Design the terminal that joins a contactor coil's winding to its control wire. Each coil has two, which makes 8,000 a year.

Datum: centre of the screw hole, on top of the bobbin's pad; "inward" is toward the coil.

- Pad: 8 × 8 mm, with a 4.9 mm hole right through, 4.2 mm deep.
- Bobbin slot: 8.1 × 1.5 mm, centred 7.25 mm inward. The flange's underside is 4.2 mm below the pad's top.
- A cover's edge lies 1.6 mm above the pad's top, from 4 mm inward to past the slot.
- Wire side: M3 × 5 screw with a 7 mm square clamp plate, tightened to 0.5 N·m.
- Coil side: one end of 0.335 mm enamelled wire, joined below the flange, where 20 mm of depth is free.
- The turns come within 3.4 mm of the slot; keep 3 mm clear of them.
- The terminal must not pull out or loosen. Current 0.18 A.

The wire clamps on top of the bobbin and the winding ends below it, so the terminal is an angle: a tag on the pad and a leg through the slot. It is pierced, tapped, blanked and bent from 1.5 mm brass C260, the thickness that fits the slot, then tinned for soldering.

The tag is 8 mm wide and 12 mm long, enough for the 7 mm clamp plate. A collar drawn 0.4 mm into the pad's hole gives the M3 screw 1.9 mm of thread, nearly four pitches. The leg in its slot takes the tightening torque, and the cover's edge keeps the tag down.

The leg reaches 10.5 mm below the pad's top, 6.3 mm past the flange. Just under the flange it is staked out to 9 mm, wider than the 8.1 mm slot, so it cannot pull out. The spread metal still clears the turns by over 3 mm. The winding's end is wrapped and soldered on the 5 mm below.

CAD program (OpenSCAD, mm):

```openscad
// Coil terminal. Its leg is staked under the bobbin's flange, 3 mm clear of the turns, and takes one end of the winding.
// Origin: on the pad's top, at the leg's inward face, 8 mm inward of the screw hole's centre; y points inward, z up.

$fn = 96;
eps = 0.01;

BRASS_T = 1.5;
COLLAR_H = 0.4;  // under the terminal's M3 thread: as high as the hole's metal gives
CORE_BACK = 8;
MAGNET_TOP = 100;
BOBBIN_FLANGE = 2;
BOBBIN_TOP = MAGNET_TOP - CORE_BACK;
COIL_HIGH = BOBBIN_TOP - BOBBIN_FLANGE;
COIL_SCREW_Y = -28;
COIL_PAD_Z = 94.4;
TAG_Y = -20;
TAG_W = 8;
TAG_L = 12;
TAG_LEG = 12;

staked = true;

flange = COIL_HIGH - COIL_PAD_Z + 0.15;

// Points of an arc about c, from angle a0 to a1.
function arc(c, r, a0, a1, steps = $fn / 4) =
    [for (i = [0 : steps])
        let (a = a0 + (a1 - a0) * i / steps)
        c + r * [cos(a), sin(a)]];

// The bent strip, seen from the side: y across, z up.
module side() {
    bend = [-2 * BRASS_T, -BRASS_T];
    polygon(concat(
        arc(bend, 2 * BRASS_T, 0, 90),
        [[-TAG_L, BRASS_T], [-TAG_L, 0]],
        arc(bend, BRASS_T, 90, 0),
        [[-BRASS_T, BRASS_T - TAG_LEG], [0, BRASS_T - TAG_LEG]]
    ));
}

module slab(w, h, z0, z1) {
    translate([-w / 2, -h / 2, z0])
        cube([w, h, z1 - z0]);
}

module tapped_collar(m, thickness, at) {
    difference() {
        union() {
            children();
            translate([at[0], at[1], -COLLAR_H])
                cylinder(d = m + thickness, h = COLLAR_H + eps);
        }
        translate([at[0], at[1], -COLLAR_H - eps])
            cylinder(d = m, h = COLLAR_H + thickness + 2 * eps);
    }
}

difference() {
    tapped_collar(3, BRASS_T, [0, COIL_SCREW_Y - TAG_Y])
        rotate([90, 0, 90])
            linear_extrude(TAG_W, center = true)
                side();

    // notches that the staked metal leaves in the leg's edges
    if (staked)
        for (s = [-1, 1])
            translate([s * TAG_W / 2, -BRASS_T / 2, 0])
                slab(1, 2 * BRASS_T, flange - 1.2, flange - 0.6 + eps);
}

// staked metal, spread under the flange
if (staked)
    translate([0, -BRASS_T / 2, 0])
        slab(TAG_W + 1, BRASS_T, flange - 0.6, flange);
```
